- Carries the devices of a small control cabinet that rides on a track carriage.
- Datum: the cabinet's inner lower left corner, seen from the front. Inside, it is 394 mm wide and 494 mm high.
- Six M4 spacers hold the part 15 mm off the back, at (74, 384), (284, 384), (90, 272), (360, 272), (90, 56) and (360, 56). Their screws also hold a device rail and two ducts.
- Other M4 fixings: rail (116, 184), (216, 184); upright duct (62.5, 58), (62.5, 328); two servo units, x = 280 and 331, z = 92 and 242; power supply x = 329, z = 327.5 and 429.5; earth (162.5, 232).
- Load: about 5 kg of devices, up to 154 mm deep with their plugs. Emergency stops at 11 m/s², square to the part.
- 60 a year.

With only 15 mm behind the panel, a fitter can't reach its back, so everything is fixed from the front. I make it 350 by 420 mm, which leaves 22 mm at each side and 37 mm above and below for fingers and cables.

Eleven fixings need a thread. In 4 mm sheet an M4 thread is one diameter long, nearly six turns, so I need no nuts in the 15 mm gap behind. That sets the thickness. The load doesn't: in an emergency stop 5 kg of devices and the panel's own 4.6 kg push with 9.6 × 11 = 106 N, shared by six spacers, 18 N each.

The six spacer holes are plain, 4.5 mm, because one screw there clamps rail or duct, panel and spacer together.

DC01 sheet is laser-cut in one pass, outline and holes, then tapped and powder-coated. The corners are rounded 2 mm. It stays flat, since folded edges would only take room from the ducts. The earth screw's place must be kept free of coating, and all eleven threads plugged while it is coated, or the powder clogs them.

CAD program (build123d, mm):

```python
"""Mounting panel. Seen from the front, x runs to the right and z up; the front face is at y = 0.

The cabinet's inner lower left corner, the brief's datum, is at x = -127, z = 240.
"""

import math
from collections import namedtuple
from types import SimpleNamespace as Size
from build123d import *

Holes = namedtuple("Holes", "way level at d depth kind through head", defaults=("drill", False, None))


def both(half, middle=0):
    return middle - half, middle + half


def clear(way, level, at, thread, depth, sunk=0):
    return Holes(way, level, at, CLEARANCE[thread], depth, "drill", True, (COUNTERBORE[thread], sunk) if sunk else None)


def tapped(way, level, at, thread, depth, through=False):
    return Holes(way, level, at, thread, depth, "tap", through)


PITCH = {3: 0.5, 4: 0.7, 5: 0.8, 6: 1, 8: 1.25, 10: 1.5, 12: 1.75, 16: 2}
CLEARANCE = {3: 3.4, 4: 4.5, 5: 5.5, 6: 6.6, 8: 9, 10: 11, 12: 13.5, 16: 17.5}
COUNTERBORE = {3: 6.5, 4: 8, 5: 10, 6: 11, 8: 15, 10: 18, 12: 20, 16: 26}
LEAD_IN = 0.5
PANEL = Size(x=(-105, 245), z=(277, 697), sheet=4, standoff=15)
TOP_RAIL, LOW_RAIL = Size(x=52, z=624, length=250), Size(x=39, z=424, length=140)
DUCT = Size(width=25, height=45, length=300, wall=1.5, lip=0.5, pitch=12.5, slot=6.5, screws=both(135), level=[(98, 512), (98, 296)], upright=(-64.5, 433))
SUPPLY_AT = (202, 618.5)
SERVO_AT = [(153, 407), (204, 407)]
RAIL_SCREWS = [[(x, rail.z) for x in both(rail.length / 2 - 20, rail.x)] for rail in (TOP_RAIL, LOW_RAIL)]
DUCT_SCREWS = [[(x + s, z) for x, z in DUCT.level for s in DUCT.screws], [(DUCT.upright[0], DUCT.upright[1] + s) for s in DUCT.screws]]
UNIT_SCREWS = [(x, z + s) for x, z in SERVO_AT for s in both(75)] + [(SUPPLY_AT[0], z) for z in both(51, SUPPLY_AT[1])]
EARTH_SCREW = (35.5, 472)
PANEL_POSTS = RAIL_SCREWS[0] + DUCT_SCREWS[0]
PANEL_HOLES = [clear("-Y", 0, PANEL_POSTS, 4, PANEL.sheet), tapped("-Y", 0, RAIL_SCREWS[1] + DUCT_SCREWS[1] + UNIT_SCREWS + [EARTH_SCREW], 4, PANEL.sheet, True)]
CUT = Mode.SUBTRACT
PLANES = {"X": Plane.YZ, "Y": Plane.XZ, "Z": Plane.XY}
WAYS = {sign + axis: Vector(*[float(sign + "1") * (axis == a) for a in "XYZ"]) for sign in "+-" for axis in "XYZ"}


def level(axis, at):
    return PLANES[axis].offset(-at if axis == "Y" else at)


def seat(way, at=0, pair=(0, 0)):
    """A place at that level and pair, with its z along `way`."""
    plane = level(way[1], at)
    return Plane(plane.from_local_coords(tuple(pair)), x_dir=plane.x_dir, z_dir=WAYS[way]).location


def outline(points, corner=0):
    area = sum(a[0] * b[1] - a[1] * b[0] for a, b in zip(points, [*points[1:], points[0]]))
    with BuildSketch() as sketch:
        Polygon(*(points if area > 0 else points[::-1]), align=None)
        if corner:
            fillet(sketch.vertices(), corner)
    return sketch.sketch


def oblong(a0, a1, b0, b1, corner=0):
    return outline([(a0, b0), (a1, b0), (a1, b1), (a0, b1)], corner)


def prism(sketch, axis, start, end, mode=Mode.ADD):
    extrude(level(axis, min(start, end)) * sketch, abs(end - start), dir=WAYS["+" + axis], mode=mode)


def every(holes):
    """Each Holes in a table or list of them."""
    if isinstance(holes, Holes):
        return [holes]
    return [h for part in (vars(holes).values() if isinstance(holes, Size) else holes) for h in every(part)]


def pilot_drill(holes):
    """Diameter and depth of the drill that goes before a tap or reamer."""
    if holes.kind == "tap":
        return round(holes.d - PITCH[holes.d] + 0.01, 1), holes.depth + 2 * PITCH[holes.d]
    return (holes.d - 0.2, holes.depth + 1) if holes.kind == "ream" else (holes.d, holes.depth)


def hole_profile(holes):
    r, (pilot, deep) = holes.d / 2, pilot_drill(holes)
    if holes.head:
        mouth = [(holes.head[0] / 2, 0), (holes.head[0] / 2, -holes.head[1]), (r, -holes.head[1])]
    else:
        mouth = [(r + LEAD_IN, 0), (r, -LEAD_IN)] if holes.kind == "seat" else [(r, 0)]
    if holes.through or holes.kind in ("seat", "room"):
        return [(0, 0), *mouth, (r, -holes.depth), (0, -holes.depth)]
    run_out = [(pilot / 2, -holes.depth), (pilot / 2, -deep)] if pilot < holes.d else []
    return [(0, 0), *mouth, (r, -holes.depth), *run_out, (0, -deep - pilot / 2 * math.tan(math.radians(20)))]


def drill(table):
    for holes in every(table):
        tool = Solid.revolve((Plane.XZ * outline(hole_profile(holes))).face(), 360, Axis.Z)
        with Locations(*[seat(holes.way, holes.level, pair) for pair in holes.at]):
            add(tool, mode=CUT)


def panel_outline():
    return oblong(*PANEL.x, *PANEL.z, 2)


with BuildPart() as panel:
    prism(panel_outline(), "Y", 0, PANEL.sheet)
    drill(PANEL_HOLES)

result = panel.part
```
